The cabinet of a driverless truck is closed by a cover that draws off forwards. This part is its left side, up to the front panel. Measures are inside faces, from the cover's rear edge, the centreline and the floor.

- The flank stands 458.5 mm left. The cover runs from 320 mm up to a roof at 1,588.5 mm.
- The front panel's side edge is 373.5 mm left. It rises 273.5 mm ahead to a height of 1,362 mm, slopes back to 116.5 mm ahead at the roof, and then runs level to 38 mm ahead. This part meets it along the whole edge, and runs on to the cover's rear edge.
- No sharp corner may face people or passing pallets.
- M5 screws hold it: at 332.5 mm height, one in the flank 138 mm ahead and one across the front corner; one in the flank 11 mm ahead at 1,362 mm.
- Two people lift the whole cover. 200 a year.

The corner between flank and front becomes a flat facet instead of a curve, because a press brake makes facets without special tools. The part is one blank of 1.5 mm DC01, laser-cut, light enough for a cover that is lifted by hand.

The flank ends 85 mm short of front and roof. From its edges three facets are bent up: one along the upright front, one along the slope and one along the roof. Each takes 85 mm off the corner. The inner bend radius is 1.5 mm.

The three facets cannot be joined to each other in a flat blank. They meet at mitred edges with a small root gap for welding. These seams and the long one to the front panel are ground flush.

The three screw holes are 6.6 mm for M5, since a welded cover of this size will not hold its hole positions closely. One of them sits in the middle of the front facet.

The model, in build123d:

```python
"""Left cover."""

import math
from build123d import *

SIDES = (-1, 1)  # right, left
UP = (0, 0, 1)
AHEAD = (1, 0, 0)
CLEAR = {3: 3.4, 4: 4.5, 5: 5.5, 6: 6.6, 8: 9, 10: 11, 12: 13.5, 16: 17.5}  # ISO 273 medium
PLATE = 15  # heavy plate of chassis, mast and carriage
SKIN, SKIN_R = 1.5, 1.5  # covers: thickness, inner bend radius
COVER_X, COVER_Y, COVER_LOW, COVER_TOP = 275, 460, 320, 1590
KNEE_Z = 1362
BROW_X = 118
FACET = 85
ROOM_X, ROOM_Y, ROOM_TOP = COVER_X - SKIN, COVER_Y - SKIN, COVER_TOP - SKIN  # inside the cover
DECK_Z = 325


def seat(at, way=UP):
    """A place whose z axis points along way."""
    return Location(Plane(origin=at, z_dir=way))


def rods(d, starts, way, length, mode=Mode.ADD):
    with Locations(*[seat(start, way) for start in starts]):
        Cylinder(d / 2, length, align=(Align.CENTER, Align.CENTER, Align.MIN), mode=mode)


def bores(d, starts, way, depth):
    rods(d, starts, way, depth, Mode.SUBTRACT)


def fold(walls, bends, inside, thick=SKIN, r=SKIN_R):
    """Folded sheet from the corners of its inner faces; bends lists the pairs of walls that are one blank."""
    sharp = [[Vector(p) for p in wall] for wall in walls]
    middles = [sum(wall[1:], wall[0]) / len(wall) for wall in sharp]
    normals = [(wall[1] - wall[0]).cross(wall[2] - wall[1]).normalized() for wall in sharp]
    normals = [n if n.dot(m - Vector(inside)) > 0 else -n for n, m in zip(normals, middles)]
    walls, lines = list(sharp), []
    for i, j in bends:
        corner = next(p for p in sharp[j] if abs((p - sharp[i][0]).dot(normals[i])) < 1e-6)
        along, angle = normals[i].cross(normals[j]).normalized(), normals[i].get_angle(normals[j])
        starts = []
        for k, inward in ((i, normals[i].cross(along)), (j, along.cross(normals[j]))):
            start, kept = corner + inward * (r * math.tan(math.radians(angle / 2))), []
            for p, q in zip(walls[k], walls[k][1:] + walls[k][:1]):  # the wall ends where the bend begins
                a, b = (p - start).dot(inward), (q - start).dot(inward)
                kept += [p] * (a > 0) + ([p + (q - p) * (a / (a - b))] if a * b < 0 else [])
            walls[k] = kept
            starts.append((k, start, inward))
        lines.append((along, angle, starts))
    for wall, normal in zip(walls, normals):
        extrude(Face(Wire.make_polygon(wall)), amount=thick, dir=normal)
    for along, angle, starts in lines:
        spans = [[(p - start).dot(along) for p in walls[k] if abs((p - start).dot(inward)) < 1e-6] for k, start, inward in starts]
        (k, start, _), relief = starts[0], thick
        a, b = start + along * (max(map(min, spans)) + relief), start + along * (min(map(max, spans)) - relief)
        edge = Face(Wire.make_polygon([a, b, b + normals[k] * thick, a + normals[k] * thick]))
        revolve(edge, axis=Axis(start - normals[k] * r, along), revolution_arc=angle)


def facet_middle(side, x, y):
    return x - FACET / 2, side * (y - FACET / 2)


COVER_SCREWS = [(*spot, DECK_Z + PLATE / 2, way) for s in SIDES for spot, way in (
    ((138, s * ROOM_Y), (0, s, 0)), (facet_middle(s, ROOM_X, ROOM_Y), (1, s, 0)), ((ROOM_X, s * 300), AHEAD))]
COVER_TOP_SCREWS = [(11, s * ROOM_Y, KNEE_Z, (0, s, 0)) for s in SIDES]
COVER_EDGE = [(ROOM_X, COVER_LOW), (ROOM_X, KNEE_Z), (BROW_X - SKIN, ROOM_TOP), (0, ROOM_TOP)]


def cover_holes(side):
    for x, y, z, way in COVER_SCREWS + COVER_TOP_SCREWS:
        if (way == AHEAD) == (side == 0) and y * side >= 0:
            bores(CLEAR[6], [(x, y, z)], way, SKIN)  # wide for M5: the cover is a weldment


def cover_side(side):
    lean = math.atan2(ROOM_X - BROW_X + SKIN, ROOM_TOP - KNEE_Z)
    inset = [(ROOM_X - FACET, COVER_LOW), (ROOM_X - FACET, KNEE_Z - FACET * math.tan(lean / 2)),
             (BROW_X - SKIN - FACET * math.tan(math.pi / 4 - lean / 2), ROOM_TOP - FACET), (0, ROOM_TOP - FACET)]
    flank = [(x, side * ROOM_Y, z) for x, z in inset + [(0, COVER_LOW)]]
    seam = [(x, side * (ROOM_Y - FACET), z) for x, z in COVER_EDGE]
    facets = [[Vector(p) for p in (flank[k], flank[k + 1], seam[k + 1], seam[k])] for k in range(3)]
    gap = (facets[1][1] - facets[1][0]).normalized() * 0.2  # root gap of the welds
    facets[1] = [p + gap * s for p, s in zip(facets[1], (1, -1, -1, 1))]
    fold([flank] + facets, [(0, 1), (0, 2), (0, 3)], (0, 0, 1000))
    cover_holes(side)


with BuildPart() as cover:
    cover_side(1)

result = cover.part
```
